Inside each plastic arm of the robot runs one load-bearing member that holds up the serving tray. Two per robot, 200 a year, the same for left and right.

Positions are x forward of the drive axle and z above the floor, all in one upright plane:
- Two 20 mm square stubs from the body meet its inner side at (25, 794) and (25, 968).
- The tray's support, with a 2 mm cap under it, rests at z = 715 and has M5 threads facing down at x = 270 and 410.
- The arm's skin leaves about 50 mm inside, and the hand closes at x = 470.

Worst load on one arm: 49 N at x = 390 and 120 N at x = 562, both downward. The skin hides it, but steam gets in.

One bent tube goes from shoulder to hand without a joint at the elbow, where a weld would see the full moment. I use 20 × 20 × 1.5 mm S235, which matches the stubs' width for welding. It is powder coated afterwards.

From z = 985 it drops 280 mm, turns on a 60 mm centreline radius and runs forward to x = 440. That puts its top face at 715 and leaves 30 mm beyond the last screw.

The moment behind the elbow is 120 × 0.537 + 49 × 0.365 = 82 N m. On 595 mm³ that gives 138 MPa, against a yield of 235.

The tray's screws come from below. A 10 mm hole in the lower wall passes the head, which bears on the upper wall through a 5.5 mm hole. Both holes lie on the centreline, so the bend has no hand.

CAD program (FreeCAD, mm):

```python
"""Cantilever. Origin at its upper end."""

import math

import FreeCAD as App
import Part
from FreeCAD import Vector

CLEAR = {3: 3.4, 4: 4.5, 5: 5.5, 6: 6.6}  # ISO 273 medium
HEAD_HOLE = {4: 8, 5: 10, 6: 11}  # DIN 974
TUBE, TUBE_WALL, TUBE_R = 20, 1.5, 2.5  # outside width, wall, outer corner radius
STUB_X = 25
LIMB_Z = 705
LIMB_R = 60
LIMB_END = 440
LIMB_TOP = 985
TRAY_SCREW_X = (270, 410)


def rounded_square(size, radius):
    half = size / 2
    flat = half - radius
    mid = flat + radius * math.sqrt(0.5)
    side = Part.LineSegment(Vector(half, -flat, 0), Vector(half, flat, 0)).toShape()
    corner = Part.Arc(Vector(half, flat, 0), Vector(mid, mid, 0), Vector(flat, half, 0)).toShape()
    edges = []
    for angle in (0, 90, 180, 270):
        for edge in (side, corner):
            edges.append(edge.rotated(Vector(0, 0, 0), Vector(0, 0, 1), angle))
    return Part.Face(Part.Wire(edges))


def square_tube(size=TUBE, wall=TUBE_WALL):
    outer = rounded_square(size, TUBE_R)
    inner = rounded_square(size - 2 * wall, TUBE_R - wall)
    return outer.cut(inner).Faces[0]


drop, reach = LIMB_Z - LIMB_TOP, LIMB_END - STUB_X
bend_centre = Vector(LIMB_R, 0, drop + LIMB_R)
bend_axis = Vector(0, -1, 0)

section = square_tube()
bend_start = section.translated(Vector(0, 0, drop + LIMB_R))
bend_end = bend_start.rotated(bend_centre, bend_axis, 90)

upright = section.extrude(Vector(0, 0, drop + LIMB_R))
bend = bend_start.revolve(bend_centre, bend_axis, 90)
arm = bend_end.extrude(Vector(reach - LIMB_R, 0, 0))
tube = upright.multiFuse([bend, arm]).removeSplitter()

for x in TRAY_SCREW_X:
    point = Vector(x - STUB_X, 0, drop - TUBE / 2)
    tube = tube.cut(Part.makeCylinder(HEAD_HOLE[5] / 2, TUBE / 2, point))
    tube = tube.cut(Part.makeCylinder(CLEAR[5] / 2, TUBE + 1, point))

result = tube
Part.show(result)
```
